A robot hand's thumb rolls on a servo. Please design the piece that joins the servo's horn to the thumb's two actuators. Origin on the knuckle axis; x along it toward the thumb's link, z along the straight thumb, y to its back (left-handed axes); mm.

The horn points along +y, centred at x 30, z −20.2, with its end face at y −24.5. It is 20.5 across and 2 thick, with eight M2 threads on a 16 circle, and turns the thumb with up to 1.5 N m.

The actuators, 40 across and 19 long, face +x: the knuckle's at x 30.5, z 0; the crank's at x 40, z −40.4; both at y 0. Each face has a 26 pilot, a turning 24 flange 3.5 high and four M2.5 threads at 28.5 (y) by 16.5 (z).

The thumb's link turns on the knuckle's flange, and a crank, 5 thick and 30 long, on the other; both have 28 hubs. From z toward y, the link swings from −60° to 30° and the crank from 30° to 136°. Each needs a stop beyond the upper end of its range to home on, the crank's at 140°.

A 7.5 mm cable bundle passes below at x 36, y −17, z −64.4, heading 30° from x toward −y, and must be held there. Side loads at the pad, 120 from the knuckle, reach 20 N. Ten are needed yearly.

The horn's torque should not rest on friction under four tiny screws in nylon. Four M2 studs stand in the horn and enter reamed 2.05 mm holes in the mount. Each carries 1.5 / (4 × 0.008) = 47 N over 3 mm of depth, about 8 MPa on the nylon.

Four countersunk M2 × 4 screws between them only clamp. Their heads seat 2.2 mm above the horn, so the threads enter 1.8 of its 2 mm. A driver reaches them through long holes from behind, before the actuators are in.

A 3.5 mm floor spreads from the horn under both actuators. It is recessed 1 mm round the horn's rim, with 0.35 mm of play; the studs, with 0.05 mm, centre the part. Two 3 mm plates, stepped by 9.5 mm, hold the actuators, and a gusset stiffens the knuckle's plate against side loads.

The cable clip grows from the foot, with a slot for a tie. All this is one PA12 powder print; only the stud holes are machined.

CAD program (FreeCAD, mm):

```python
"""Thumb mount. It is drawn with the brief's x and mirrored at the end, so that in the finished solid the thumb's link lies toward -x."""

import FreeCAD as App
import Part
from FreeCAD import Vector
from math import atan2, cos, degrees, radians, sin, sqrt

CRANK = 30
BASE = 40.4
CRANK_STOP, CRANK_STOP_R = 140, 16.5  # the crank's hard stop, 4 beyond its range, and the radius from which it bears
CASE_D = 40
CASE_L = 19
PILOT_D = 26
PILOT_H = 1.2
PILOT_ROOM = 0.2
FACE_HOLES = (28.5, 16.5)
FLANGE_D = 24
FLANGE_H = 3.5
CAP_H = 7
KNUCKLE_X, STAGGER, PLATE = 11.5, 9.5, 3
CRANK_T = 5
HUB_D = 28
MOUNT_Y, RAIL_Y, MOUNT_TOP, STEP_TOP, BEAM_Z = -22, -17.2, 2, -16.5, (-34, -11)
STEP_Y, CRANK_WEB_Y = -8, -6
GUSSET_END = 8  # a gusset ties the knuckle plate to the step
HORN_D = 20.5
HORN_PCD = 16
HORN_GRIP = 2.2  # under each M2x4, which then enters 1.8 of the 2 that the horn allows
STUD_L, STUD_HOLE = 5, 2.05
ROLL_X = 30
HORN_RECESS = 1
FLOOR_T = 3.5
FLOOR_Y = MOUNT_Y - FLOOR_T
NOTCH_Z = -57.5
HARNESS_D, CLIP_W, CLIP_WALL, CLIP_MOUTH, CLIP_FOOT, TIE_SLOT = 7.5, 11, 1.8, 6.4, 1.3, (1.6, 5)
THUMB_CLIP, THUMB_CLIP_TURN = (36, -17, NOTCH_Z - CLIP_FOOT - CLIP_WALL - HARNESS_D / 2), 30  # under the mount's foot, and turned toward the palm
CLEARANCE = {2: 2.4, 2.5: 2.9, 3: 3.4, 4: 4.5}
SUNK_HEAD = 2.24  # ISO 10642 head, in diameters
PRINT_PLAY = 0.35
X, Y, Z = Vector(1, 0, 0), Vector(0, 1, 0), Vector(0, 0, 1)


def block(x, y, z):
    """A box between two limits on each axis."""
    return Part.makeBox(x[1] - x[0], y[1] - y[0], z[1] - z[0], Vector(x[0], y[0], z[0]))


def prism(points, along):
    return Part.Face(Part.makePolygon(points + points[:1])).extrude(along)


def slab(x, length, outline):
    """A prism along x, from its outline in y and z."""
    return prism([Vector(x, y, z) for y, z in outline], Vector(length, 0, 0))


def disc(radius, x, length, z=0):
    """A cylinder along x, at y = 0."""
    return Part.makeCylinder(radius, length, Vector(x, 0, z), X)


def lead_in(d, mouth, inward, size=0.3):
    """Chamfers the mouth of a hole."""
    return Part.makeCone(d / 2 + size, d / 2, size, mouth, inward)


def seat(d, depth, mouth, inward):
    return [Part.makeCylinder(d / 2, depth, mouth, inward), lead_in(d, mouth, inward)]


def cable_clip():
    """A saddle round the local z that the harness snaps into from +x. A tie passes through its foot, toward -x, and between its jaws, where it bears on the harness itself."""
    outside, across, tie = HARNESS_D + 2 * CLIP_WALL, (-CLIP_W / 2, CLIP_W / 2), (-TIE_SLOT[1] / 2, TIE_SLOT[1] / 2)
    end = Vector(0, 0, across[0])
    saddle = Part.makeCylinder(outside / 2, CLIP_W, end)
    saddle = saddle.fuse(block((-outside / 2 - CLIP_FOOT, 0), (-3.5, 3.5), across))
    saddle = saddle.cut(Part.makeCylinder(HARNESS_D / 2, CLIP_W, end))
    saddle = saddle.cut(block((0, outside), (-CLIP_MOUTH / 2, CLIP_MOUTH / 2), across))
    slot = block((-outside / 2 - TIE_SLOT[0], outside / 2), (-HARNESS_D, HARNESS_D), tie)
    bridge = block((-outside / 2, -HARNESS_D / 2), (-HARNESS_D / 2, HARNESS_D / 2), tie)
    return saddle, slot, bridge


def sunk_hole(m, depth, face, inward, below=0.0):
    """For a countersunk head that lies flush, or so far below the face."""
    head, hole = SUNK_HEAD * m / 2, CLEARANCE[m] / 2
    start = face + inward * below
    cutters = [
        Part.makeCone(head, hole, head - hole, start, inward),
        Part.makeCylinder(hole, depth - below, start, inward),
    ]
    if below:
        cutters.append(Part.makeCylinder(head + 0.1, below, face, inward))
    return cutters


def polar(r, angle):
    return r * cos(radians(angle)), r * sin(radians(angle))


def corners(size):
    return [(a * size[0] / 2, b * size[1] / 2) for a in (-1, 1) for b in (-1, 1)]


def crank_flank(x, length):
    """The crank's arm with the fillet that leads its bearing flank into the hub, about the hub's axis."""
    hub, fillet = HUB_D / 2, 12
    taper = atan2(7.5 - 4.2, CRANK)
    half = 7.5 * cos(taper)  # from the hub's axis to the flank, which is drawn along y and then turned
    centre = Vector(x, sqrt((hub + fillet) ** 2 - (half + fillet) ** 2), -half - fillet)
    axis = Vector(x, 0, 0)
    on_hub = axis + (centre - axis) * (hub / (hub + fillet))
    on_arm = Vector(x, centre.y, -half)
    toward = (on_hub - centre) + (on_arm - centre)
    middle = centre + toward * (fillet / toward.Length)
    edges = [Part.LineSegment(axis, on_hub).toShape(), Part.Arc(on_hub, middle, on_arm).toShape()]
    edges += Part.makePolygon([on_arm, Vector(x, CRANK, -half), Vector(x, CRANK, half), Vector(x, 0, half), axis]).Edges
    flank = Part.Face(Part.Wire(edges)).extrude(Vector(length, 0, 0))
    return flank.rotated(Vector(0, 0, 0), X, 90 - CRANK_STOP + degrees(taper))


r, room = CASE_D / 2, CASE_D / 2 + 0.4
first, second = KNUCKLE_X + CASE_L, KNUCKLE_X + CASE_L + STAGGER
beam, stop_h = KNUCKLE_X + STAGGER - CAP_H, CRANK_T + FLANGE_H - PLATE - 0.5
outer = second + PLATE

# gusset behind the step, within the knuckle plate's rim
gusset = prism([
    Vector(first + PLATE, STEP_Y, STEP_TOP),
    Vector(second, STEP_Y, STEP_TOP),
    Vector(second, CRANK_WEB_Y, STEP_TOP),
    Vector(first + PLATE, GUSSET_END, STEP_TOP),
], Vector(0, 0, -r))
gusset = gusset.common(disc(r, first, STAGGER))

# beam between the actuators
web = block((beam, first), (MOUNT_Y, -9), BEAM_Z)
web = web.cut(disc(room, beam, first - beam)).cut(disc(room, beam, first - beam, -BASE))

# step and lower foot
step = slab(first, STAGGER, [(MOUNT_Y, NOTCH_Z), (-13, NOTCH_Z), (-13, -BASE), (STEP_Y, -BASE), (STEP_Y, STEP_TOP), (MOUNT_Y, STEP_TOP)])
step = step.cut(disc(room, first, STAGGER, -BASE))

# knuckle plate
knuckle_plate = disc(r, first, PLATE).fuse(
    slab(first, PLATE, [(MOUNT_Y, -r), (STEP_Y, -r), polar(r, 150), (MOUNT_Y, MOUNT_TOP)]))

# crank plate
crank_plate = disc(r, second, PLATE, -BASE).fuse(
    block((second, outer), (MOUNT_Y, CRANK_WEB_Y), (NOTCH_Z, STEP_TOP)))

# wall that thickens the lower foot
foot_wall = block((first - 1.5, first), (MOUNT_Y, -13), (NOTCH_Z, -49))
foot_wall = foot_wall.cut(disc(room, first - 1.5, 1.5, -BASE))

rail = block((first, first + 7.5), (MOUNT_Y, RAIL_Y), (STEP_TOP, MOUNT_TOP))
homing_stop = block((first + PLATE, first + PLATE + stop_h), (15.5, 19.5), (-4, 4))  # beyond the knuckle's range

# guards beside the crank's hub
guards = block((outer, outer + stop_h), (-11.5, CRANK_WEB_Y), (NOTCH_Z, STEP_TOP - 2))
guards = guards.cut(disc(HUB_D / 2 + 0.7, outer, stop_h, -BASE))
guards = guards.cut(block((outer, outer + stop_h), (-r, r), (-BASE - 11.3, -BASE + 11.3)))

# the lower guard runs on under the hub, and ends as the stop for the crank's flank
crank_stop = disc(r, outer, stop_h).cut(disc(CRANK_STOP_R, outer, stop_h))
crank_stop = crank_stop.common(slab(outer, stop_h, [(0, 0), polar(CASE_D, -115), polar(CASE_D, 90 - CRANK_STOP)]))
crank_stop = crank_stop.cut(crank_flank(outer, stop_h)).translated(Vector(0, 0, -BASE))

floor = prism([Vector(x, MOUNT_Y, z) for x, z in (
    (6, MOUNT_TOP), (6, -r), (beam, -r), (beam, NOTCH_Z), (outer, NOTCH_Z), (outer, -8), (first + 7.5, MOUNT_TOP),
)], Vector(0, -FLOOR_T, 0))
screw_wall = block((first, second), (MOUNT_Y, RAIL_Y), (STEP_TOP, BEAM_Z[1]))  # wall round the head of the outer horn screw

mount = knuckle_plate
for part in (step, gusset, web, crank_plate, foot_wall, rail, homing_stop, guards, crank_stop, floor, screw_wall):
    mount = mount.fuse(part).removeSplitter()

cutters = []
for x, z in ((first, 0), (second, -BASE)):
    cutters += seat(PILOT_D + PRINT_PLAY, PILOT_H + PILOT_ROOM, Vector(x, 0, z), X)
    cutters.append(disc(FLANGE_D / 2 + PRINT_PLAY, x, PLATE, z))  # beyond the pilot the plate closes in on the flange, which widens the web beside each screw
    for y, v in corners(FACE_HOLES):
        cutters += sunk_hole(2.5, PLATE, Vector(x + PLATE, y, z + v), Vector(-1, 0, 0))

horn = Vector(ROLL_X, FLOOR_Y, -BASE / 2)
cutters += seat(HORN_D + PRINT_PLAY, HORN_RECESS, horn, Y)
for i in range(4):
    x, z = polar(HORN_PCD / 2, 90 * i)  # reamed for four studs, which carry the servo's torque
    cutters += seat(STUD_HOLE, STUD_L - 1, horn + Vector(x, HORN_RECESS, z), Y)
    x, z = polar(HORN_PCD / 2, 90 * i + 45)
    cutters += sunk_hole(2, 18, horn + Vector(x, 18, z), Vector(0, -1, 0), 18 - HORN_RECESS - HORN_GRIP)
for cutter in cutters:
    mount = mount.cut(cutter)

clip_at = App.Placement(Vector(*THUMB_CLIP), App.Rotation(Z, -THUMB_CLIP_TURN) * App.Rotation(Y, 90))
saddle, slot, bridge = [shape.transformed(clip_at.toMatrix()) for shape in cable_clip()]
mount = mount.fuse(saddle).cut(slot).fuse(bridge).removeSplitter()

result = mount.mirror(Vector(0, 0, 0), X)
Part.show(result)
```
